A magnet rotor needs a plate at each end to hold its rows of magnets lengthwise. Take the end face of the steel core as datum.

The core has eight flats, 37 from the axis. Each carries a row of magnets 26 wide, rounded to 82 across the rotor. At either end four rows, every second one, stop 3 mm short of the core's face; the other four are flush. Glass tape is wound over magnets and plates together, and must lie smooth. The plate is glued on.

A circlip 59.3 across and 1.75 thick sits against the core at one end, and a 54 mm shaft collar at the other; the same plate should fit both. Balancing putty must find a place on the plate. It mustn't conduct or be magnetic. Speed is up to 8,000 rpm, and the stator is only 0.6 mm outside the tape. 4,000 a year.

Four steps on a ring, free of metal and the same 4,000 times a year, make this an injection moulding in PA6-GF30.

The ring is 3 thick and 82 outside, flush with the magnets, so the tape runs straight over it. Its bore is 62. That clears the circlip and the collar, and its inner wall gives the putty a surface to push against as the rotor spins.

The steps are 3 high and fill the places where rows stand back. They are 25.8 wide, 0.2 less than a magnet, and sit 0.05 off the flat, so they enter without force. Lying over the core's flats, they also set the plate's angle.

At 8,000 rpm the ring's own stress is about 1.2 MPa (1,360 kg/m³ x 30.2² m²/s²), so strength decides nothing. The gate is on the outer face: a gate mark on the rim would lift the tape toward the stator.

The model, in build123d:

```python
"""Rotor end plate."""

from functools import cache
from build123d import *

POLES = 8
CORE_FLAT = 37
MAGNET_D, MAGNET_W = 82, 26
ROW_OFFSET = 3
END_PLATE_T, END_PLATE_BORE = 3, 62


def loaf(width, flat=CORE_FLAT):
    """A magnet's section."""
    with BuildSketch() as tile:
        Circle(MAGNET_D / 2)
        with Locations((flat, 0)):
            Rectangle(10, width, align=(Align.MIN, Align.CENTER), mode=Mode.INTERSECT)
    return tile.sketch


@cache
def make_end_plate():
    """Its four steps fill the ends of the rows that stand back."""
    step = loaf(MAGNET_W - 0.2, CORE_FLAT + 0.05)
    with BuildPart() as plate:
        with BuildSketch():
            Circle(MAGNET_D / 2)
            Circle(END_PLATE_BORE / 2, mode=Mode.SUBTRACT)
        extrude(amount=-END_PLATE_T)
        with BuildSketch():
            with PolarLocations(0, POLES // 2):
                add(step)
        extrude(amount=ROW_OFFSET)
    return plate.part


result = make_end_plate()
```
